Inside a robot's wrist this shaft takes the drive of a belt pulley to a mitre gear, at up to 5,200 rpm and 0.5 N m, starting, stopping and reversing all day. Along its axis, from the gears' common apex, the gear lies from 7.6 to 22 mm and two 8 × 16 × 5 mm ball bearings start at 22 and 51 mm, with a loose spacer between them. A seal for Ø10 runs from 56.5 to 59.5 mm. The pulley seats at 66.9 mm and ends at 75.2 mm, and its belt pulls with up to 100 N at 68.9 mm. Gear and pulley have 8 mm bores with 2 mm keyways. Neither may work loose, and the gear's position must not depend on glue or fit. 1,500 shafts a year.

All the parts on this shaft can be drawn against one collar, so I leave a Ø10 collar from 56 to 66.9 mm and keep the rest at 8 mm. Gear, bearings and spacer stack up against it from one side and the pulley from the other. An M3 thread in each end takes the clamping screw. The shaft stops 0.2 mm short of gear and pulley, so the screw presses on the hub and not on the shaft.

C45 is strong enough. The belt's 100 N acts about 15 mm outside the nearer bearing, which gives some 30 MPa in bending, and 0.5 N m gives about 8 MPa in the shaft beside a key seat. Left soft, though, it would wear under the seal's lip, which rubs at up to 2.7 m/s, so the collar is induction-hardened to at least 45 HRC.

The shaft is turned, then gets two key seats 1.2 mm deep, the collar is hardened, and the seats and the seal's track are ground. Only the bearing next to the collar has a tight seat, 8.006 mm; the others are 7.99 mm, so gear and first bearing slide on.

The pulley's key seat is shorter than the gear's. An 8 mm key would run from 67.2 to 75.2 mm, out through the shaft's end and level with the pulley, so with the least error the screw's washer would clamp the key and leave the pulley loose. This seat therefore ends at 73.2 mm, for a 6 mm key, which 0.5 N m loads with only some 40 MPa.

The collar's 0.3 mm chamfers leave a 9.4 mm face, and the seal's lip is only about 9 mm wide before it is fitted, so it would catch there. A longer chamfer would eat up the pulley's shoulder. The seal therefore goes on before the pulley's key, over a thin sleeve, slipped onto the pulley's seat and tapered from 8.5 to 10.1 mm.

CAD program (FreeCAD, mm):

```python
"""Cross shaft."""

from math import radians, tan

import FreeCAD as App
import Part
from FreeCAD import Vector

PITCH = 0.5  # ISO coarse threads
EDGE = 0.3
SMALL_GRIP = 0.006
SLIP = 0.01
SERVO_SHAFT_L = 25
SHAFT_D, COLLAR_D, DRAW = 8, 10, 0.2
KEY_WIDTH, KEY_LENGTH, KEY_SEAT = 2, 8, 1.2
END_THREAD = 7.5
SPACER_L = 1.5
MITRE_TOE = 7.6
MITRE_KEY_Z = 16.5
BALL_W = 5
FORE_HALF = 50
SENSOR_T = 8
SENSOR_Y = FORE_HALF + 2
SENSOR_END = SENSOR_Y + SENSOR_T
J5_BALL = SENSOR_END + 0.4
CROSS_BALL = 51
PULLEY_END = FORE_HALF + SERVO_SHAFT_L + DRAW
PULLEY_SEAT = J5_BALL + BALL_W + SPACER_L
HUB_SEAT, BEARING_SEAT = SHAFT_D - SLIP, SHAFT_D + SMALL_GRIP
START, END = MITRE_TOE + DRAW, PULLEY_END - DRAW
PULLEY_KEY_LENGTH = 6
PULLEY_KEY_Y = PULLEY_END - 2 - PULLEY_KEY_LENGTH / 2  # the key ends 2 short of the pulley, clear of the end screw's washer


def spun(profile):
    """A profile in radius and z, revolved about z."""
    points = [Vector(r, 0, z) for r, z in profile]
    face = Part.Face(Part.makePolygon(points + points[:1]))
    return face.revolve(Vector(0, 0, 0), Vector(0, 0, 1), 360)


def key_seat(z, length=KEY_LENGTH):
    x, r, half = SHAFT_D / 2 - KEY_SEAT, KEY_WIDTH / 2, (length - KEY_WIDTH) / 2
    a, b = Vector(x, r, z - half), Vector(x, r, z + half)
    c, d = Vector(x, -r, z + half), Vector(x, -r, z - half)
    outline = Part.Wire([
        Part.LineSegment(a, b).toShape(),
        Part.Arc(b, Vector(x, 0, z + half + r), c).toShape(),
        Part.LineSegment(c, d).toShape(),
        Part.Arc(d, Vector(x, 0, z - half - r), a).toShape(),
    ])
    return Part.Face(outline).extrude(Vector(SHAFT_D, 0, 0))


def tapped(m, depth):
    """A tapped hole down from the origin, with the drill that goes first."""
    r, drill_r, drill_depth = m / 2, (m - PITCH) / 2, depth + 2 * PITCH
    return spun([
        (0, 3), (r, 3), (r, -depth), (drill_r, -depth), (drill_r, -drill_depth),
        (0, -drill_depth - drill_r * tan(radians(20))),
    ])


hub_r, bearing_r, collar_r = HUB_SEAT / 2, BEARING_SEAT / 2, COLLAR_D / 2
blank = spun([
    (0, START),
    (hub_r - EDGE, START),
    (hub_r, START + EDGE),
    (hub_r, CROSS_BALL),
    (bearing_r, CROSS_BALL),
    (bearing_r, CROSS_BALL + BALL_W),
    (collar_r - EDGE, CROSS_BALL + BALL_W),
    (collar_r, CROSS_BALL + BALL_W + EDGE),
    (collar_r, PULLEY_SEAT - EDGE),
    (collar_r - EDGE, PULLEY_SEAT),
    (hub_r, PULLEY_SEAT),
    (hub_r, END - EDGE),
    (hub_r - EDGE, END),
    (0, END),
])

end_screw = tapped(3, END_THREAD)
cuts = [
    key_seat(MITRE_KEY_Z),
    key_seat(PULLEY_KEY_Y, PULLEY_KEY_LENGTH),
    end_screw.rotated(Vector(0, 0, 0), Vector(1, 0, 0), 180).translated(Vector(0, 0, START)),
    end_screw.translated(Vector(0, 0, END)),
]

result = blank.cut(cuts)
Part.show(result)
```
